- Bearing surface between a steel ball and the aluminium socket at the end of a fast robot's rod.
- Ball: 14 mm, stainless. It enters from the open side and must lift out freely in a crash.
- Socket pocket: 17.00 mm bore, 6.5 mm deep. The mouth is 1.5 mm in front of the ball's centre, the floor 5 mm behind it. A 12 mm bore continues behind the floor.
- A spring keeps the ball seated with 64 N along the pocket's axis.
- Rod force: up to 270 N, either way, across that axis.
- Swings up to 40° to the side, about once a second, all shift. No oil or grease near the goods.
- 720 a year.

Dry running on stainless steel, close to packed goods, points to acetal. It slides without grease and turns well, and 720 a year is too few to need a mould.

The seat is half a sphere of 14.06 mm. In front of the ball's centre it continues as a straight bore for 1.5 mm, with no lip, so the ball can leave. The outside is 17.04 mm and is pressed into the pocket. The press may close the seat by almost as much, and the 0.06 mm of play allows for that.

The ball reaches 7 mm behind its centre but the pocket only 5 mm, so the floor is open. A 10.5 mm hole lets the ball through into the bore behind. Across the axis the seat offers about 60 mm², so 270 N gives 4.5 N/mm². The wall beside the ball is 1.5 mm at its thinnest, the floor runs out to 0.3 mm at the hole's edge, and a 0.4 mm chamfer leads the liner in.

The model, in FreeCAD:

```python
"""Liner."""

import math
import FreeCAD as App
import Part
from FreeCAD import Vector

PRESS = 0.04
BALL_D = 14
SOCKET_MOUTH = 1.5
LINER_D, LINER_DEEP, LINER_HOLE, BALL_PLAY = 17, 5, 10.5, 0.06


def half_section(profile):
    """Half the section of a round piece: (r, z) from corner to corner; (r, z, radius) is reached by an arc about the origin."""
    edges = []
    for a, b in zip(profile, profile[1:] + profile[:1]):
        start, end = Vector(a[0], 0, a[1]), Vector(b[0], 0, b[1])
        if len(b) > 2:
            middle = start + end
            edges.append(Part.Arc(start, middle * (b[2] / middle.Length), end).toShape())
        else:
            edges.append(Part.LineSegment(start, end).toShape())
    return Part.Face(Part.Wire(edges))


LINER_R, SEAT_R = (LINER_D + PRESS) / 2, (BALL_D + BALL_PLAY) / 2
LINER_OUTSIDE = [(LINER_R, SOCKET_MOUTH), (LINER_R, 0.4 - LINER_DEEP), (LINER_R - 0.4, -LINER_DEEP)]
LINER_INSIDE = [(LINER_HOLE / 2, -LINER_DEEP), (LINER_HOLE / 2, -math.sqrt(SEAT_R**2 - LINER_HOLE**2 / 4)), (SEAT_R, 0, SEAT_R), (SEAT_R, SOCKET_MOUTH)]

liner = half_section(LINER_OUTSIDE + LINER_INSIDE).revolve(Vector(0, 0, 0), Vector(0, 0, 1), 360)

result = liner
Part.show(result)
```
